On the right of a microscope's focus drive, a wave spring presses a nylon washer against the coarse knob's hub. This drag holds the stage up. The spring is squeezed by a threaded ring that the user sets by hand. Without something fixed in between, each turn of the knob would drag spring and ring round and change the setting. That fixed piece is your part.

It sits on a brass sleeve of 19.96 mm diameter that never turns. A keyway 3 mm wide runs in from the sleeve's end, its floor 8.8 mm from the axis. On the inner side lies the spring, 28 mm outside and 20.3 mm inside, pressing with 40 N. On the outer side lies the nylon washer, 20.2 x 32 mm. The adjusting ring also has a rim of 28.6 mm inside diameter, which must land on your part before the spring is flat. Take friction as 0.15. Quantity: 20,000 a year.

Something must take the knob's drag to the fixed sleeve while it passes on the spring's 40 N. A flat ring with one inward tab does both, and it is stamped in one go. Stainless steel keeps a smooth face for the nylon and doesn't rust.

The bore is 20.2 mm, so the ring slides freely along the sleeve as the spring is adjusted. The tab is 2.8 mm wide in the 3 mm keyway and ends 0.15 mm above its floor.

The drag is 0.15 x 40 x 13 = 78 N mm. At the tab, 9.5 mm from the axis, that is 8 N. It bears on about 0.5 x 1 mm, or 16 MPa. That leaves a wide margin for a tighter setting, so sheet of 0.5 mm is enough and takes little length from the stack.

The outside is 32 mm. That backs the whole nylon washer and gives the adjusting ring's rim 1.7 mm to land on.

The part in CadQuery (millimetres):

```python
"""Keyed washer. Keeps the coarse knob's drag from turning the tension ring"""

import cadquery as cq

ARM_HALF = 26
SHIM_T = 0.5
KNOB_Y = 33
JOURNAL_D = 20
SLEEVE_ENDS = (-38.5, 35.6)
TENSION_Y = 26.3
TENSION_W = 4.3
TENSION_WAVE = 0.9
KEYED_Y = TENSION_Y + TENSION_W + TENSION_WAVE
KEY_W, KEYWAYS = 3, [(8.8, (SLEEVE_ENDS[0] - 2, -KEYED_Y - 0.35)), (11.3, (ARM_HALF - 2, KNOB_Y + 2))]  # floor and ends
outer = 32
seat = JOURNAL_D
keyway = KEYWAYS[0]
thickness = SHIM_T

key = (
    cq.Workplane("XY")
    .box(2, KEY_W - 0.2, thickness, centered=(False, True, False))
    .translate((keyway[0] + 0.15, 0, 0))
)

washer = (
    cq.Workplane("XY")
    .circle(outer / 2)
    .circle(seat / 2 + 0.1)
    .extrude(thickness)
    .union(key)
)

result = washer
```
